A 17 kg battery rides crosswise in a patrol robot and must stay put over speed bumps. Two equal holders do it; this is one. Datum: the centre of the battery's base.
- Battery: 200 mm in x, 440 in y, 200 high. Insulated poles on its top reach out to y = ±154.
- The holders work at y = ±195.
- Floor tubes run along y at x = ±122, 30 mm wide, tops at z = 30, with M6 threads in them. Nothing may pass x = ±140.
- A foam pad 160 mm long in x, 28 mm wide and 10 mm thick goes on the battery's top and should be pressed to 7 mm.
- Load: 250 N upward per holder.
- The battery comes out for service with hand tools.
- 100 a year.

A hat-shaped strap over the battery does the job with two screws. I laser-cut a strip 30 mm wide from 3 mm 5052-H32 sheet and bend it four times at 3 mm inside radius. The 6.6 mm holes at x = ±122 are drilled last.

At 30 mm wide it covers the 28 mm pad and stays clear of the poles. The legs stand 0.5 mm off the battery's sides, so they steady it without scraping. The top's underside is at z = 207, which presses the pad to 7 mm.

If the top only rested on its legs, 204 mm apart, 250 N spread over the pad's 160 mm would bend it with 250 × (204 / 4 - 160 / 8) = 7.8 N m: 172 MPa on 45 mm³, against a yield of about 190. The stiff corners lower that.

The model, in build123d:

```python
"""Battery strap. The battery's base lies at z = 115 here, and y = 0 is the strap's own middle."""

from build123d import *

SIDES = (-1, 1)
CLEAR = {3: 3.4, 4: 4.5, 5: 5.5, 6: 6.6}  # ISO 273, medium
TUBE = 30
POST_X = 122
FLOOR_Z = 115
SHEET_T = 3
SHEET_R = 3
PAD_FITTED = 7
STRAP_W = 30
BATTERY = (200, 440, 200)


def folded(start, heading, run, thickness, radius, width):
    """A strip across y, folded in x and z: run lists its flats and, between them, its bends in degrees to the left."""
    here, way, sides = Vector(*start), Vector(1, 0).rotate(Axis.Z, heading), []
    left = lambda v: Vector(-v.Y, v.X)
    with BuildPart() as strip:
        with BuildSketch(Plane.XZ):
            with BuildLine():
                sides = [here, here + left(way) * thickness]
                Line(*sides)
                for k, amount in enumerate(run):
                    if k % 2:
                        centre = sides[0] + left(way) * (radius + thickness if amount > 0 else -radius)
                        swing = lambda p, a: centre + (p - centre).rotate(Axis.Z, a)
                        for p in sides:
                            ThreePointArc(p, swing(p, amount / 2), swing(p, amount))
                        sides, way = [swing(p, amount) for p in sides], way.rotate(Axis.Z, amount)
                    else:
                        for p in sides:
                            Line(p, p + way * amount)
                        sides = [p + way * amount for p in sides]
                Line(*sides)
            make_face()
        extrude(amount=width / 2, both=True)
    return strip.part


STRAP_START = (-POST_X - TUBE / 2, FLOOR_Z + TUBE)
STRAP_HALF = BATTERY[0] / 2 + 0.5
STRAP_FOOT, STRAP_LEG = -STRAP_START[0] - STRAP_HALF - SHEET_T - SHEET_R, BATTERY[2] + PAD_FITTED - TUBE - SHEET_T - 2 * SHEET_R
STRAP_RUN = [STRAP_FOOT, 90, STRAP_LEG, -90, 2 * (STRAP_HALF - SHEET_R), -90, STRAP_LEG, 90, STRAP_FOOT]

with BuildPart() as strap:
    add(folded(STRAP_START, 0, STRAP_RUN, SHEET_T, SHEET_R, STRAP_W))
    with Locations(*[(side * POST_X, 0, STRAP_START[1] + SHEET_T) for side in SIDES]):
        Hole(CLEAR[6] / 2, SHEET_T)

result = strap.part
```
